When a coin is paid, ten 35 mm balls roll off a tipping trough inside a football table. This part catches them and brings them to the player's hand.

Take x from the table's centre line, negative towards the player, and z from the floor. The balls leave the trough at x −75, z 636, in a row up to 350 mm long. They are picked up through an opening in the side wall, whose inner face is at x −349; its sill is at z 590. Two bulkheads, 400 mm apart, stand either side and can carry the part. The box floor is at z 554. A guard crosses above from x −250 to −226 with its underside at z 620, and balls must roll freely beneath it.

Balls should arrive without help, so allow at least 3 degrees of fall. Children's hands will feel all round the pickup end. Dry rooms, 2,000 a year.

I fold it from 1.5 mm aluminium 5052, cut by laser and powder coated, so it needs no tool of its own. It spans the 400 mm between the bulkheads, with 0.5 mm of play at each side, and falls 4 degrees towards the player, ending about 1 mm from the wall. There its floor is at z 573, so the 17 mm of wall below the opening stops the balls. Under the guard it leaves 39 mm, 4 more than a ball.

Over its side flanges the tray is 399 mm wide. At the full 400 mm there would be no room for the powder coat or the folds' tolerance, and it could jam on its way in. The screws draw the flanges against the bulkheads.

The sheet is 356 mm long and starts beyond the centre line, so a ball that bounces back under the trough stays on it. Flanges 34 mm high stand along both sides and across the inner end. The side flanges take two screws each into the bulkheads, and the end one stops a ball rolling off the back.

At the pickup end a 12 mm lip turns down, so fingers meet a bend and not a cut edge there. The side flanges' cut top edges are within a child's reach too, about 15 mm above the sill, where square corners and raw edges could scratch a hand. So their two top corners at the pickup end are rounded to a 5 mm radius, and all cut edges are deburred and rounded before coating. The corners are relieved by 3 mm so the bends don't run into each other.

The part in CadQuery (millimetres):

```python
"""Pickup tray, drawn level.

The origin is on the sheet's underside, in the middle of its inner edge. In the table that point is at x 10, z 596,
and the tray is tilted to fall 4 degrees towards -x.
All cut edges are deburred and rounded before coating.
"""

import cadquery as cq
from math import sqrt

BULKHEAD_Y = 200
TRAY_PLAY = 0.5  # at each side, for the powder coat and the folds' tolerance
TRAY_L = 356
TRAY_T = 1.5
TRAY_H = 34
TRAY_LIP = 12
TRAY_R = 5  # on the side flanges' top corners at the pickup end
TRAY_SCREWS = [(-80, 22), (-300, 22)]


def flange(start, end, height, t, way=1):
    """A flange bent up (or down) at one thickness' radius from an edge of a sheet that lies to the left of start -> end."""
    along = cq.Vector(*end) - cq.Vector(*start)
    plane = cq.Plane(origin=(*start, t / 2), xDir=(along.y, -along.x, 0), normal=along * -way)
    bend = 1.5 * t  # height of the bend's centre
    s = sqrt(0.5)
    return (
        cq.Workplane(plane)
        .moveTo(0, -t / 2)
        .threePointArc((2 * t * s, bend - 2 * t * s), (2 * t, bend))
        .lineTo(2 * t, height - t / 2)
        .lineTo(t, height - t / 2)
        .lineTo(t, bend)
        .threePointArc((t * s, bend - t * s), (0, t / 2))
        .close()
        .extrude(-way * along.Length)
    )


def pan(length, height, screws, lip=0):
    """A sheet that spans the bulkheads, with a flange at each side, one across its +x end, and a lip turned down at the other."""
    t = TRAY_T
    half = BULKHEAD_Y - TRAY_PLAY - 2 * t
    sheet = (
        cq.Workplane("XY", origin=(-length, 0, 0))
        .box(length, 2 * half, t, centered=(False, True, False))
        .edges("|Z")
        .chamfer(3)
    )
    for start, end in [((3 - length, -half), (-3, -half)), ((0, 3 - half), (0, half - 3)), ((-3, half), (3 - length, half))]:
        sheet = sheet.union(flange(start, end, height, t))
    if lip:
        sheet = sheet.union(flange((-length, half - 3), (-length, 3 - half), lip, t, -1))
        sheet = sheet.faces(">Z").edges("<X").fillet(TRAY_R)  # hands reach these corners
    holes = cq.Workplane("XZ").pushPoints(screws).circle(5 / 2).extrude(BULKHEAD_Y + 1, both=True)
    return sheet.cut(holes)


result = pan(TRAY_L, TRAY_H, TRAY_SCREWS, TRAY_LIP)
```
